Behind the thin cover plate of a wall lamp, this part carries the arm's moment from a central boss to two M4 studs, 43 mm above and below the boss axis. The boss has an M10x1 thread with two upright flats 8.5 mm apart and must not turn; its nut and an 18 mm washer clamp from behind. The part lies on a wall strap and sets the gap between strap and cover. In that gap are two box-screw heads, 6.1 mm across and 2.7 mm high, 30 mm above and below the axis and adjustable 2 mm sideways, and two wall-screw heads, 9.1 mm across and 4 mm high, at 61 mm. An M4 earth screw must hold on the back, 17 mm to one side. The load is 5 N·m downward, and 18 N·m when the shade is pushed sideways. Dry room; 4,000 a year.

The arm's moment has to cross 43 mm to each stud without visible flexing, so this is a plain S235 plate, 5 mm thick. Per millimetre of width it is (5/1.5)³ = 37 times as stiff as 1.5 mm sheet. Five millimetres also leaves 1 mm over the wall-screw heads.

Its length of 106 mm ends 3.4 mm short of those heads. The 50 mm width gives the sideways load a 25 mm lever: 18 / 0.025 = 720 N, or 360 N per stud.

The centre hole is a double D, 8.7 mm across its flats, which keys the boss. Two slots, 12 x 8 mm, clear the box-screw heads over their whole adjustment.

The outline, centre hole and slots are laser-cut. The 4.5 mm stud holes and the M4 earth hole are drilled in a jig, and the earth hole is tapped. Zinc plating is enough for a hidden part in a dry room.

CAD program (OpenSCAD, mm):

```openscad
// Stiffener.

$fn = 96;

LAMP_THREAD = 10;
STUD_SPACING = 86;
STUD_D = 4;
STUD_HOLE = 4.5;
BOSS_HOLE = 10.2;
STRAP_CORNER = 8;
BOX_SCREWS = 60;
BOX_SLOT = 4;
STIFFENER_H = 106;
STIFFENER_W = 50;
STIFFENER_T = 5;
HEAD_ROOM = 8;
EARTH_AT = 17;
BOSS_D = 18;
BOSS_FLATS = 8.5;

module double_d() {
    intersection() {
        circle(d = BOSS_HOLE);
        square([BOSS_FLATS + BOSS_HOLE - LAMP_THREAD, BOSS_D], center = true);
    }
}

module slot(length, d) {
    hull()
        for (x = [-1, 1] * (length - d) / 2)
            translate([x, 0]) circle(d = d);
}

module stiffener() {
    linear_extrude(STIFFENER_T)
        difference() {
            offset(r = STRAP_CORNER) offset(delta = -STRAP_CORNER)
                square([STIFFENER_W, STIFFENER_H], center = true);

            double_d();

            for (y = [-1, 1] * BOX_SCREWS / 2)
                translate([0, y]) slot(BOX_SLOT + HEAD_ROOM, HEAD_ROOM);

            for (y = [-1, 1] * STUD_SPACING / 2)
                translate([0, y]) circle(d = STUD_HOLE);

            translate([EARTH_AT, 0]) circle(d = STUD_D);
        }
}

stiffener();
```
